Eight direction keys, in two rings of four, pass a thumb's push through the face of a toy transmitter to switches on the board below; that makes 800,000 a year. Each sits in an opening between 5.1 and 11.8 mm from its ring's centre, with sides 1.5 mm off the ±45° lines through that centre. The face is 2.6 mm thick there, from z = 10 to 12.6. The switch's button, 3.5 mm across, lies 8.5 mm out from the centre with its top at z = 4.0, needs 1.6 N and moves 0.25 mm. A round key in the middle of the ring has a flange of 3.95 mm radius at the same depth. The key must not fall out, and a thumb should find it without looking.

The key floats between face and switch, so its heights matter most. It is moulded in ABS, which wears well under a thumb.

The body follows the opening with 0.2 mm of play and rises to z = 13.8, 1.2 mm above the face. Pressed by 0.25 mm it still stands proud. A flange 0.7 mm wide and 1 mm thick keeps it in. The top of the flange is at z = 9.6, 0.4 mm behind the face, so the face never presses the key onto its switch. The flange also stays over 0.6 mm clear of the middle key's.

A 2 mm stem reaches down to z = 4.0 and rests on the middle of the button. A push near the key's edge tilts it until the far side of the flange meets the face; the key then works as a lever, and the stem still presses the button.

One pocket from below takes out the thick plastic round the stem, which would otherwise sink at the top. It leaves side walls of 1.2 mm and a top of 1.5 mm. Two blind holes of 2.2 mm would be too small: a lump 3.7 mm thick would stay between them and the key's inner side, against 1.5 mm over the holes. The stem runs up to the top as a cross of two ribs, 0.8 mm thick at the tip and 1 mm at the root, because a round one would make a spot 2.3 mm thick there. With the cross the thickest spot is about 1.9 mm, at the pip. A pip 0.4 mm high near the outer edge tells the thumb where it is.

The part in CadQuery (millimetres):

```python
"""Pad key."""

import math
import cadquery as cq

TX_WALL = 2
TX_FACE = 12
PAD_KEYS = (5.4, 11.6)
PAD_GAP = 3.4
KEY_TOP = 13.8
KEY_T = 1
KEY_FLANGE = 0.7
KEY_STEM = 2
KEY_RIB = 0.8  # the stem is a cross of two ribs, thin enough not to sink the top
KEY_WALL = 1.2
KEY_ROOF = 1.5
KEY_SEAT = TX_FACE - TX_WALL - 0.4  # a key floats behind the face, so that it never holds its switch down
TACT_H = 9.5
TX_BOARD_Z = -5.5


def turned(angle, x, y=0.0):
    c, s = math.cos(math.radians(angle)), math.sin(math.radians(angle))
    return x * c - y * s, x * s + y * c


def belt(circles, z, grow=0.0):
    """The outline of a belt laid anticlockwise round circles; it passes inside those of negative radius."""
    circles, runs = [(x, y, r + grow) for x, y, r in circles], []
    for (x0, y0, r0), (x1, y1, r1) in zip(circles, circles[1:] + circles[:1]):
        way = math.atan2(y1 - y0, x1 - x0) - math.asin((r1 - r0) / math.hypot(x1 - x0, y1 - y0))
        ox, oy = math.sin(way), -math.cos(way)
        runs.append(((x0 + ox * r0, y0 + oy * r0), (x1 + ox * r1, y1 + oy * r1)))
    outline = cq.Workplane("XY", origin=(0, 0, z)).moveTo(*runs[0][0])
    for (_, b), (c, _) in zip(runs, runs[1:] + runs[:1]):
        outline = outline.lineTo(*b).tangentArcPoint(c, relative=False)
    return outline.wire().val()


def prism(circles, z0, z1, draft=0.0):
    """A belt outline raised from z0 to z1; it narrows on the way by the draft."""
    if not draft:
        solid = cq.Solid.extrudeLinear(belt(circles, z0), [], cq.Vector(0, 0, z1 - z0))
    else:
        lean = abs(z1 - z0) * math.tan(math.radians(draft))
        solid = cq.Solid.makeLoft([belt(circles, z0), belt(circles, z1, -lean)], True)
    return cq.Workplane(obj=solid)


def pad_key_outline(grow=0.0, wall=0.0):
    """One sector of a pad, about its own middle, or with wall the room inside it."""
    inner, outer, r = PAD_KEYS[0] + wall, PAD_KEYS[1] - wall, 0.3 if wall else 0.9
    mid, side = (inner + outer) / 2, PAD_GAP / 2 + wall + r
    near, far = (turned(45 - math.degrees(math.asin(side / at)), at) for at in (inner + r, outer - r))
    circles = [(far[0], -far[1], r), (0.03, 0, outer - 0.05), (*far, r), (*near, r), (-0.03, 0, 0.05 - inner), (near[0], -near[1], r)]
    return [(x - mid, y, radius + grow) for x, y, radius in circles]


pip = cq.Solid.makeCone(
    0.6 + 0.4 * math.tan(math.radians(25)),
    0.6,
    0.4,
    cq.Vector((PAD_KEYS[1] - PAD_KEYS[0]) / 2 - 1.4, 0, KEY_TOP),
    cq.Vector(0, 0, 1),
)
flange = prism(pad_key_outline(KEY_FLANGE), KEY_SEAT - KEY_T, KEY_SEAT)
pocket = prism(pad_key_outline(wall=KEY_WALL), KEY_SEAT - KEY_T, KEY_TOP - KEY_ROOF, 0.6)

arm = (KEY_STEM - KEY_RIB) / 2
stem_rib = prism([(-arm, 0, KEY_RIB / 2), (arm, 0, KEY_RIB / 2)], TX_BOARD_Z + TACT_H, KEY_TOP - 1, -0.6)  # it widens toward the top

result = (
    prism(pad_key_outline(), KEY_SEAT, KEY_TOP, 0.7)
    .faces(">Z")
    .edges()
    .chamfer(0.4)
    .union(cq.Workplane(obj=pip))
    .union(flange)
    .cut(pocket)
    .union(stem_rib)
    .union(stem_rib.rotate((0, 0, 0), (0, 0, 1), 90))
)
```
